- Anchors a profile rail to an aluminium arm from inside the arm's slot.
- The rail is 1,920 mm long with 32 holes for M6 screws, 60 mm apart, the first 30 mm from its end. The arm is 1,970 mm long and open at both ends.
- Slot, measured from the rail's seat: mouth 8.2 mm wide, lips 4.5 mm thick, floor at 13 mm. The lips are that thick only to 7 mm from the slot's middle; from there to the walls, at 12 mm, they are a 2 mm skin. Behind the lips it is 24 mm wide to a depth of 6.8 mm, then narrows evenly to 11.6 mm at the floor.
- The screws reach 12 mm below the rail's seat.
- A guide block can pull about 4 kN off the rail, over roughly one screw, and it moves along the whole length.
- Indoors, lightly oiled. 240 a year.

Thirty-two loose nuts would each have to be found under a rail hole. One long bar slides in from the arm's end and brings all the threads at the right pitch.

The section is 13 x 6 mm. That width bears 2.4 mm on each lip, so 4 kN over one 60 mm pitch presses the aluminium with 4,000 / (60 x 4.8) = 14 MPa. The thickness gives an M6 thread one diameter of length. The bar ends 10.5 mm down, so the screws pass right through it and stop 1 mm short of the slot's floor.

The arm's lips are too weak on a 2 mm skin. Each takes 2,000 N, 6.7 mm from the slot's wall. Over one 60 mm pitch that bends the skin with 2,000 x 6.7 / (60 x 2² / 6) = 335 MPa, and the arm's 6063-T6 yields at about 170 MPa. Tight screws ease this, as they hold the lips flat between rail and bar, but the joint mustn't rest on that alone. So the arm's designer is asked to make the lips of both rail slots 4.5 mm thick right out to the walls, which brings the stress down to 66 MPa. The bar suits that slot too, as its top lies 4.5 mm down over its whole width.

Bright S235 flat bar already has the finish and the straightness to slide, so it is only sawn to 1,920 mm, drilled and tapped. It is oiled, not plated, as it lies closed in under the rail.

CAD program (CadQuery, mm):

```python
"""Rail bar. z = 0 is its top, which bears under the slot's lips, 4.5 mm below the rail's seat."""

import cadquery as cq

RAIL_PITCH = 60
Z_RAIL_L = 1920
SLOT_BAR = (13, 6)

length = Z_RAIL_L

result = (
    cq.Workplane("XY")
    .box(length, *SLOT_BAR, centered=(True, True, False))
    .translate((0, 0, -SLOT_BAR[1]))
    .faces(">Z")
    .workplane(origin=(0, 0, 0))
    .rarray(RAIL_PITCH, 1, round(length / RAIL_PITCH), 1)
    .hole(6)
)
```
